Design the seal that makes a 0.3 mm high water channel, 150 x 50 mm, between a membrane and a porous film in a clamped desalination stack. A mesh of the same height fills the channel, so the seal must hardly yield under about 1 MPa. Six 5 mm supply holes run through the stack at x = ±107 and y = 0 and ±26 from its middle.

Each channel opens to just one of them: (107, 26), (107, -26), (-107, 26) or (-107, -26), depending on its place in the stack. Pins of 5 mm at (±108, ±54) locate the layers. Clamp studs in 7.2 mm sleeves stand at x = ±27, ±81 and ±135 on y = ±54, and at (±135, ±18), and the end frames reach y = ±62. A wrongly laid piece must be visible from outside. There are 18 in a unit, 360 a year, in salt water at up to 1 bar.

Four different outlets could mean four gaskets. The holes and pins are symmetrical about both axes, though, so I draw one gasket that opens to (107, 26) and reach the other three corners by turning it over or round.

It is laser-cut from 0.3 mm silicone film, as thick as the mesh. Held over lands 23 mm wide along the sides, so thin a sheet can hardly spread, and it seals with very little squeeze. A 4 mm slot joins the window to its supply hole, narrow enough for a tongue of mesh to prop it open.

The outline is 256 x 96 mm, inside the studs, with ears for the pins. A 7 mm tab at x = 72 reaches y = 60, passing the nearest sleeve by about 2 mm. Each of the four ways of laying it puts the tab in a different place, so a mistake breaks the column of tabs.

The part in FreeCAD (millimetres):

```python
"""ICP gasket."""

import math
import FreeCAD as App
import Part
from FreeCAD import Vector

SIDES = (-1, 1)
STUD_PITCH_X = 54
STUD_PITCH_Y = 36
DOWEL_D = 5
DOWELS = [(x * 2 * STUD_PITCH_X, y * 1.5 * STUD_PITCH_Y) for x in SIDES for y in SIDES]
LAYER_L, LAYER_W, EAR_W = 256, 96, 13
TAB_W, TAB_Y = 7, 60  # a tab shows from outside which way a layer lies: those of one kind and stage stand in one column
TAB_X = {"end": 6, "stage": 16, "diluate": 36, "concentrate": 45, "film": 54, "middle": 63, "icp": 72}
ACTIVE_L, ACTIVE_W, ACTIVE_R = 150, 50, 3
PORT_X, PORT_Y, PORT_D, CHANNEL_W = 107, 26, 5, 4  # manifolds
MANIFOLDS = [(x * PORT_X, y * PORT_Y) for x in SIDES for y in (-1, 0, 1)]
RINSE_X = 89
RINSE_Y = 13
ED_FEED = (-PORT_X, PORT_Y)
TOP_PORTS = {"feed": (PORT_X, 0), "brine 1": (PORT_X, -PORT_Y), "diluate 1": (PORT_X, PORT_Y), "stage 2": (-PORT_X, 0),
             "brine 2": (-PORT_X, -PORT_Y), "rinse in": (-RINSE_X, RINSE_Y), "rinse out": (RINSE_X, -RINSE_Y), "pressure": ED_FEED}
BOTTOM_PORTS = {"product": (PORT_X, -PORT_Y), "brine 3": (PORT_X, PORT_Y), "rinse in": (RINSE_X, RINSE_Y), "rinse out": (-RINSE_X, -RINSE_Y)}
ICP_GASKET_T = 0.3


def rounded_plate(x, y, length, width, radius, thickness):
    """A plate with rounded corners, its low corner at x, y."""
    box = Part.makeBox(length, width, thickness, Vector(x, y, -thickness / 2))
    return box.makeFillet(radius, [e for e in box.Edges if e.BoundBox.ZLength > thickness / 2])


def slot(start, end, width, thickness):
    """A plate with round ends, centred on start and end."""
    a = Vector(start[0], start[1], -thickness / 2)
    b = Vector(end[0], end[1], -thickness / 2)
    along = (b - a).normalize() * (width / 2)
    side = Vector(-along.y, along.x, 0)
    wire = Part.Wire([
        Part.LineSegment(a - side, b - side).toShape(),
        Part.Arc(b - side, b + along, b + side).toShape(),
        Part.LineSegment(b + side, a + side).toShape(),
        Part.Arc(a + side, a - along, a - side).toShape(),
    ])
    return Part.Face(wire).extrude(Vector(0, 0, thickness))


def hole(x, y, radius, thickness):
    return Part.makeCylinder(radius, thickness + 2, Vector(x, y, -thickness / 2 - 1))


def layer_outline(manifolds, tab, thickness):
    plan = rounded_plate(-LAYER_L / 2, -LAYER_W / 2, LAYER_L, LAYER_W, 3, thickness)
    extras = []
    for side in SIDES:
        x = side * 2 * STUD_PITCH_X
        extras.append(slot((x, -1.5 * STUD_PITCH_Y), (x, 1.5 * STUD_PITCH_Y), EAR_W, thickness))  # ears for the alignment pins
    if tab:
        extras.append(rounded_plate(TAB_X[tab] - TAB_W / 2, 0, TAB_W, TAB_Y, 1.5, thickness))
    plan = plan.multiFuse(extras).removeSplitter()
    holes = [hole(x, y, DOWEL_D / 2 + 0.15, thickness) for x, y in DOWELS]
    holes += [hole(x, y, PORT_D / 2, thickness) for x, y in manifolds]
    return plan.cut(holes)


def slot_start(x, y):
    """Where the slot to a port leaves the active area."""
    return math.copysign(ACTIVE_L / 2 - CHANNEL_W, x), max(min(y, ACTIVE_W / 2 - 8), 8 - ACTIVE_W / 2)


def channel(ports, thickness, width=CHANNEL_W):
    """The active area, with a slot to each of these ports."""
    plan = rounded_plate(-ACTIVE_L / 2, -ACTIVE_W / 2, ACTIVE_L, ACTIVE_W, ACTIVE_R, thickness)
    return plan.multiFuse([slot(slot_start(*port), port, width, thickness) for port in ports]).removeSplitter()


SLOTS = {"middle": [TOP_PORTS["feed"]], "icp": [TOP_PORTS["diluate 1"]], "diluate": [ED_FEED, BOTTOM_PORTS["product"]], "concentrate": [ED_FEED, BOTTOM_PORTS["brine 3"]]}
thickness = ICP_GASKET_T
window = channel(SLOTS["icp"], thickness + 2)
tab = "icp"
manifolds = MANIFOLDS

sheet = layer_outline(manifolds, tab, thickness).cut(window)

result = sheet.removeSplitter()
Part.show(result)
```
